A small pneumatic gripper sets junction boxes on solar modules. Design the finger that bolts to its jaw; both jaws get the same one.

The jaw is a block 10 mm thick and 20 wide, and stands 25 mm out below the gripper's body. Two M4 threads open on its outer face, on the centre line, 6 and 16 mm above its lower end. The jaw's middle travels between 13 and 23 mm from the gripper's centre.

The box is 18 mm wide and must be held by its sides, with the grip centred 43 mm below the jaw's end. The fingers have to open to at least 30 mm and still press when the box is a little narrow. Each jaw pushes with up to 100 N. Indoors, with some wet cleaning; a light tool matters. 1,000 a year.

The jaw's threads are on its outside while the box is near the middle, so the finger has to hang down outside the jaw and then step inward. The step is 11 mm. It puts the gripping faces 28 mm apart when the jaws stand 20 mm from centre, and lets them move from 34 mm open to 14 closed. An 18 mm box is held with 2 mm of travel left on each side.

The face is 12 mm high and 20 wide, as wide as the jaw. Above it the finger is 7 mm thick. The weakest place is the lower screw hole, 49 mm above the grip: 100 N × 49 mm on the remaining 15.5 by 7 mm gives 39 MPa, little for 6061-T6.

The whole profile is milled in one pass round a block, with a 9 mm radius where it turns inward, and the two 4.5 mm holes are drilled across it. Tumbling takes off the edges, and anodising protects the surface.

The part in build123d (millimetres):

```python
"""Finger. x = 0 is the middle of the jaw, and +X points away from the gripper's centre. z = 0 is the face of the robot's tool flange; the jaw's lower end is at z = -173."""

import math
from collections import namedtuple
from build123d import *

MIDDLE = (0, 0)
STOCK = 3
LEAD_IN = 0.5
PITCH = {3: 0.5, 4: 0.7, 5: 0.8, 6: 1, 8: 1.25, 10: 1.5, 12: 1.75, 16: 2}
CLEAR = {3: 3.4, 4: 4.5, 5: 5.5, 6: 6.6, 8: 9, 10: 11, 16: 18}
Faced = namedtuple("Faced", "low high top floor")
Bored = namedtuple("Bored", "d spots top floor cored fit", defaults=(0, False))  # a fit has a lead-in and is fine bored to H7
BackFaced = namedtuple("BackFaced", "d level past")  # a face about the middle that looks away from its side; it ends at d, and is reached through a bore or round a rim of diameter past
Drilled = namedtuple("Drilled", "d spots top floor")
Reamed = namedtuple("Reamed", "d spots top floor")
Tapped = namedtuple("Tapped", "m spots top floor pitch", defaults=(None,))
BACK_FACE_T = 6


def grid(us, vs):
    return [(u, v) for u in us for v in vs]


FINGER, FINGER_W = [(5, -152, 1), (5, -197, 9), (-6, -210, 1), (-6, -222, 1), (5, -222, 2), (12, -205, 5), (12, -152, 1)], 20  # corners (x from the middle of a jaw, z, radius), and the width
FINGER_SPOTS = grid([0], (-157, -167))
FINGER_CUTS = {"+X": [Drilled(CLEAR[4], FINGER_SPOTS, 12, 5)]}


def way(side):
    return Vector(*[float(side[0] + "1") * (side[1] == axis) for axis in "XYZ"])


def point(side, spot, level):
    across = list(spot)
    across.insert("XYZ".index(side[1]), level)
    return Vector(*across)


def seat(side, spot, level):
    """The place on a side, with its z pointing out of that side."""
    return Plane(point(side, spot, level), x_dir=(0, 1, 0) if side[1] == "X" else (1, 0, 0), z_dir=way(side)).location


def rod(d, side, spot, start, end, end_d=None):
    """A cylinder or cone between two levels."""
    a, b = point(side, spot, start), point(side, spot, end)
    plane = Plane(a, z_dir=b - a)
    return Solid.make_cylinder(d / 2, (b - a).length, plane) if end_d is None else Solid.make_cone(d / 2, end_d / 2, (b - a).length, plane)


def block(xs, ys, zs):
    return Solid.make_box(*(abs(b - a) for a, b in (xs, ys, zs)), Plane((min(xs), min(ys), min(zs))))


def outline(corners):
    """A face in XY from corners (x, y) or (x, y, radius)."""
    face = Face(Wire.make_polygon([c[:2] for c in corners]))
    for x, y, r in [c for c in corners if len(c) == 3]:
        face = face.fillet_2d(r, [face.vertices().sort_by_distance((x, y, 0))[0]])
    return face


def spun(corners):
    """Corners (r, z) or (r, z, radius) revolved about Z."""
    return Solid.revolve(Plane.XZ * outline(corners), 360, Axis.Z)


def pitch_of(cut):
    return cut.pitch or PITCH[cut.m]


def drill_of(cut):
    """Diameter and full depth of the hole that is drilled for a tap or a reamer."""
    depth = abs(cut.top - cut.floor)
    return (cut.m - pitch_of(cut), depth + 2 * pitch_of(cut)) if isinstance(cut, Tapped) else (cut.d - 0.15, depth + 1)


def cutter(cut):
    """What one hole takes away, with its mouth at z = 0."""
    r, depth = cut[0] / 2, abs(cut.top - cut.floor)
    mouth = [(r + LEAD_IN, 0), (r, -LEAD_IN)] if isinstance(cut, Bored) and cut.fit else [(r, 0)]
    end = [(0, -depth)]
    if isinstance(cut, (Tapped, Reamed)):
        d, deep = drill_of(cut)
        depth = deep if isinstance(cut, Reamed) else depth
        end = [*dict.fromkeys([(d / 2, -depth), (d / 2, -deep)]), (0, -deep - d / 2 * math.tan(math.radians(20)))]
    return spun([(0, 0), *mouth, (r, -depth), *end])


def machine(cuts):
    """Cuts the listed features from the part that is being built."""
    for side, features in cuts.items():
        for cut in features:
            if isinstance(cut, Faced):
                add(block(*zip(point(side, cut.low, cut.floor), point(side, cut.high, cut.top))), mode=Mode.SUBTRACT)
            elif isinstance(cut, BackFaced):
                disc, rim = (rod(d, side, MIDDLE, cut.level, cut.level - float(side[0] + "1") * BACK_FACE_T) for d in (cut.d, cut.past + 2 * STOCK))
                add(disc if cut.d > cut.past else rim.cut(disc), mode=Mode.SUBTRACT)
            else:
                with Locations(*[seat(side, spot, cut.top) for spot in cut.spots]):
                    add(cutter(cut), mode=Mode.SUBTRACT)


FINGER_PLANE = Plane.XZ.offset(-FINGER_W / 2)
corners = FINGER
thickness = FINGER_W
cuts = FINGER_CUTS
plane = FINGER_PLANE

with BuildPart() as p:
    extrude(plane * outline(corners), thickness, dir=plane.z_dir)
    machine(cuts)

result = p.part
```
